An armour plate for the back of a toy robot's left forearm. It stays on for good, yet the forearm's own screws must remain reachable for repair.

Datum: the elbow's centre, on the forearm's joint plane; X outward, Y along the arm (the wrist is at −52), depth backward.

- The forearm's surface reaches depth 13 at Y −27.
- It offers a 5.2 mm round socket at (−1, −24), whose floor is at depth 6.5 and 1.4 mm thick, with a 2.9 mm hole through to the inside. The hole is for the toy's 2.6 × 8 mm tapping screw, whose last 2.1 mm are its point.
- A second hole, 3.9 mm, is at (7, −31).
- Forearm screws at (3, −14) and (1, −39) have heads that need a 5.6 mm way in from behind.
- A child may pull the plate with 90 N. It must not turn or rattle off.
- Edges must follow the forearm without closing on it.
- Annual need: 60,000.

Two screws from inside the forearm hold the plate, out of a child's reach. Each bites into a 5 mm peg that stands on its socket's floor. Of its 8 mm, the floor takes 1.4, the peg's lead-in 0.4 and the screw's point 2.1. With about 4 mm of full thread engaged, a straight pull of 90 N on one screw alone shears the plastic at 90 / (π × 2.6 × 4.1) = 2.7 MPa. The second peg also keeps the plate from turning. It needs a socket like the first's, so I ask the forearm's designer for one at (7, −31) in place of the 3.9 mm hole: 5.2 mm across, its floor at depth 6.5 and 1.4 mm thick, with a 2.9 mm hole through to the inside.

A pull at the plate's edge is too much for one peg. The tip by the elbow stands 40 mm from the first peg, whose section (5.1 mm across, with a 2 mm hole) has a modulus of 12.7 mm³: 90 × 40 / 12.7 = 283 MPa, where ABS bears about 40. Alone, the peg would break at about 13 N. So the second peg has a screw too, and two 1.2 mm ribs run across the plate's inside, at Y −47 and −15.5, to rest on the forearm. The upper forearm screw's 5.6 mm way in cuts through the elbow's rib, which goes on at both sides of it. The screws are then pulled and the pegs hardly bent: with the wrist's rib 18 mm beyond the second screw, the tip's pull puts at most 90 × (42 + 18) / 18 = 300 N on that screw, or 21 MPa in its peg.

The ribs' tips follow the forearm 0.1 to 0.2 mm off its surface, so that the pegs reach their floors first. A pull that closes this gap tilts the plate by at most 0.2 / 13 = 0.0154. Over their free 8 mm, that bends the pegs to 2300 × 0.0154 × 2.5 / 8 = 11 MPa, which makes 32 MPa with the pull.

The plate is a faceted ABS shell with 2 mm walls. Its main face is at depth 16.5, so its inside clears the forearm by 1.5 mm. The rim is cut back where the forearm passes through. A solid disc over the first peg would make the shell 3.8 mm thick there, which would leave sink marks and slow the cooling. So it is cored 1.8 mm deep from inside, 13 mm across round the peg, with four 1.2 mm ribs left standing. That leaves 2 mm, but 1.4 mm under the ring groove in the disc's face. The disc's rim, outside the core, is still 3.8 mm deep at its inner edge, though no ball of more than about 2.6 mm fits into it; a wider core would come too close to the upper screw's slot.

Two holes lead to the forearm's screws. The upper one lies so close to the plate's edge that a round hole would just break through it and leave two thin points. I stretch it into a slot that runs out through the edge.

Pegs, ribs, holes and rim all lie along the pull, so the mould has no side cores.

The part in CadQuery (millimetres):

```python
"""Left forearm guard back.

Z points forward: the plate is built upward and mirrored at the end, so depths behind the joint plane are negative Z.
"""

import math
import cadquery as cq

WALL = 2.0
RIB = 1.2
DRAFT = 1.0  # degrees, on walls
CORE_DRAFT = 0.6  # degrees, on ribs, bosses and bores
SCREW_D = 2.6  # shell screws
PILOT_D = 2.1
WELL_D = 5.6
FOREARM_SCREWS = [(3, -14), (1, -39)]
GUARD_PEG_D = 5
FOREARM_PEG = (-1, -24)
FOREARM_KEY = (7, -31)  # the second peg, which also keeps the plate from turning
FOREARM_PLATE = 16.5
FOREARM_FLOOR = 6.5
FOREARM_RESTS = [  # ribs across the arm: Y, the root's depth within the plate, and the tip's (x, depth), 0.1 to 0.2 off the forearm
    (-47, 13.3, ((-6.1, 9.9), (-3.5, 10.7), (0.9, 11), (5.3, 10.7), (7.9, 9.9))),
    (-15.5, 15.3, ((-5, 11.4), (-2, 11.8), (2.6, 11.8), (5.2, 11.5), (7.1, 11), (8.8, 10.2))),
]


def slope(degrees):
    return math.tan(math.radians(degrees))


def polar(radius, degrees, centre=(0, 0)):
    return (centre[0] + radius * math.cos(math.radians(degrees)), centre[1] + radius * math.sin(math.radians(degrees)))


def inset(points, by):
    """The outline with each side moved in by that much."""
    way = math.copysign(1, sum(a[0] * b[1] - b[0] * a[1] for a, b in zip(points, (*points[1:], points[0]))))
    moved = []
    for before, here, after in zip((points[-1], *points), points, (*points[1:], points[0])):
        n, m = (cq.Vector(a[1] - b[1], b[0] - a[0]).normalized() * way for a, b in ((before, here), (here, after)))
        step = (n + m) * (by / (1 + n.dot(m)))
        moved.append((here[0] + step.x, here[1] + step.y))
    return tuple(moved)


def stroke(*line, wide=1.1):
    """The outline of a band along a line of points."""
    ways = [cq.Vector(a[1] - b[1], b[0] - a[0]).normalized() for a, b in zip(line, line[1:])]
    steps = [(n + m) * (wide / 2 / (1 + n.dot(m))) for n, m in zip([ways[0], *ways], [*ways, ways[-1]])]
    left, right = ([(p[0] + side * s.x, p[1] + side * s.y) for p, s in zip(line, steps)] for side in (1, -1))
    return (*left, *reversed(right))


def prism(points, z0, z1, draft):
    """The outline at z0, drawn to z1; it narrows by the draft, or widens by a negative one."""
    low = [(x, y, z0) for x, y in points]
    high = [(x, y, z1) for x, y in inset(points, abs(z1 - z0) * slope(draft))]
    sides = [(low[k - 1], low[k], high[k], high[k - 1]) for k in range(len(low))]
    faces = [
        cq.Face.makeFromWires(cq.Wire.makePolygon([cq.Vector(*p) for p in corners], close=True))
        for corners in (low, high, *sides)
    ]
    return cq.Workplane(obj=cq.Solid.makeSolid(cq.Shell.makeShell(faces)))


def post(at, d, z0, z1, draft):
    """A round post or hole along Z, d across at z0; it narrows to z1 by the draft."""
    long = z1 - z0
    return cq.Workplane(obj=cq.Solid.makeCone(d / 2, d / 2 - long * slope(draft), long, cq.Vector(*at, z0)))


def slotted(at, wide, long, z0, z1, draft):
    """A slot along Y, long between its centres."""
    end = wide - 2 * (z1 - z0) * slope(draft)
    return (
        cq.Workplane("XY", origin=(*at, z0))
        .slot2D(long + wide, wide, 90)
        .workplane(offset=z1 - z0)
        .slot2D(long + end, end, 90)
        .loft(ruled=True)
    )


def turned(profile, origin=(0, 0, 0)):
    """A solid of revolution from (radius, length) points."""
    return cq.Workplane("XZ", origin=origin).polyline(profile).close().revolve(360, (0, 0), (0, 1))


def faceted(outline, crown, wall=0.0, wider=0.0):
    """A half body of flat facets: the outline with draft, roofed by the planes that the crown's points (x, y, height) span."""
    points, roofs = [cq.Vector(*p) for p in crown], []
    for i, a in enumerate(points):
        for j, b in enumerate(points[:i]):
            for c in points[:j]:
                normal = (b - a).cross(c - a)
                if abs(normal.z) > 0.02 * normal.Length > 0:
                    normal = normal.normalized() * math.copysign(1, normal.z)
                    if all((p - a).dot(normal) < 1e-6 for p in points) and all((normal - r.zDir).Length > 1e-6 for r in roofs):
                        roofs.append(cq.Plane(origin=a - normal * wall, normal=normal))
    body = prism(inset(outline, wall - wider), -0.5 if wall else 0, max(p.z for p in points) + 3, DRAFT)
    for roof in roofs:
        body = body.cut(cq.Workplane(roof).rect(200, 200).extrude(60))
    return body


def column(outline, z0, z1, draft):
    """A prism with draft, which has its outline halfway up."""
    return prism(inset(outline, -(z1 - z0) / 2 * slope(draft)), z0, z1, draft)


def pilot(at, deep, mouth):
    """A hole for a tapping screw, with a lead-in."""
    return turned([(0, -1), (SCREW_D / 2, -1), (SCREW_D / 2, 0), (PILOT_D / 2, 0.4), (PILOT_D / 2 - deep * slope(CORE_DRAFT), deep), (0, deep)], (*at, mouth))


FOREARM_OUTLINE = ((-8, -51), (18, -51), (22, -45), (22, -25), (28, -4), (26, 6), (19, 2), (7, -10), (-6, -13), (-12, -18), (-12, -36))
FOREARM_CROWN = ((-12, -18, FOREARM_PLATE), (-12, -36, FOREARM_PLATE), (8, -40, FOREARM_PLATE), (12, -16, FOREARM_PLATE), (-8, -51, 13.5), (14, -51, 12.5), (22, -45, 9), (22, -25, 10), (28, -4, 9), (26, 6, 10), (19, 2, 14))
FOREARM_BANDS = [((-10, -34), (-6, -33), (3, -42), (15, -37), (15, -41.5), (2, -47), (-3, -43)), ((9, -11.5), (11.5, -13), (20, -3.5), (18, -1.5))]
FOREARM_VENTS = [stroke((16.5, v), (24, v + 3), wide=1.4) for v in (-41, -37, -33, -29, -25)]
FOREARM_TOP = FOREARM_PLATE + 3.5


def forearm_guard(wall=0.0, wider=0.0):
    return faceted(FOREARM_OUTLINE, FOREARM_CROWN, wall, wider)


def guard_disc(at, d, plate):
    return turned([(0, plate - 1), (d / 2, plate - 1), (d / 2 - 0.1, plate + 1), (d / 2 - 2, plate + 1.8), (4.6, plate + 1.8), (4.4, plate + 1.2), (3.8, plate + 1.2), (3.4, plate + 2.4), (0, plate + 2.4)], (*at, 0))


def guard_peg(at, tip, plate, d=GUARD_PEG_D):
    r = d / 2
    return turned([(0, tip), (r - 0.3, tip), (r, tip + 0.3), (r + (plate - tip) * slope(CORE_DRAFT), plate), (0, plate)], (*at, 0))


def guard_core(at, d, plate):
    """What is cored out under the disc, round its peg; four ribs stay."""
    core = post(at, d, plate - WALL - 0.5, plate - 0.2, DRAFT)
    for a in (45, 135):
        core = core.cut(prism(stroke(polar(d, a, at), polar(d, a + 180, at), wide=RIB), plate - WALL - 1, plate + 1, -CORE_DRAFT))
    return core


def guard_rest(y, root, tip):
    """A rib across the arm, whose tip follows the forearm."""
    x0, (x1, low) = tip[0][0], tip[-1]
    profile = cq.Workplane("XZ", origin=(0, y, 0)).polyline([*tip, (x1, root), (x0, root)]).close().extrude(1, both=True)
    return profile.intersect(prism(stroke((x0 - 1, y), (x1 + 1, y), wide=RIB), low - 1, root + 1, -CORE_DRAFT))


def make_left_forearm_guard_front():
    guard = forearm_guard().union(guard_disc(FOREARM_PEG, 18, FOREARM_PLATE))

    # panels that stand on the skin, and lines sunk into it
    panels = forearm_guard(-0.8)
    for band in FOREARM_BANDS:
        guard = guard.union(panels.intersect(column(band, 0, FOREARM_TOP, CORE_DRAFT)))
    below = forearm_guard(0.6)
    for vent in FOREARM_VENTS:
        guard = guard.cut(column(vent, -0.2, FOREARM_TOP, -CORE_DRAFT).cut(below))

    # the hollow, which is open along the arm
    guard = guard.cut(forearm_guard(WALL))
    opening = prism(((-20, -60), (13, -60), (15, -20), (18, -6.5), (6, 6), (-20, 6)), -1, 30, DRAFT)
    guard = guard.cut(forearm_guard(WALL, 4).intersect(opening))
    guard = guard.cut(guard_core(FOREARM_PEG, 13, FOREARM_PLATE))

    guard = guard.union(guard_peg(FOREARM_PEG, FOREARM_FLOOR, FOREARM_PLATE))
    guard = guard.union(guard_peg(FOREARM_KEY, FOREARM_FLOOR, FOREARM_PLATE - 1))
    for rest in FOREARM_RESTS:
        guard = guard.union(guard_rest(*rest))
    guard = guard.cut(pilot(FOREARM_PEG, 10, FOREARM_FLOOR))
    return guard.cut(pilot(FOREARM_KEY, 8, FOREARM_FLOOR))  # no disc covers the second, so its hole is shorter


def make_left_forearm_guard_back():  # with ways to the forearm's screws
    (x, y), lower = FOREARM_SCREWS
    return (
        make_left_forearm_guard_front()
        .cut(slotted((x, y + 3), WELL_D, 6, 10, 25, -DRAFT))
        .cut(post(lower, WELL_D, 10, 25, -DRAFT))
        .mirror("XY")
    )


result = make_left_forearm_guard_back()
```
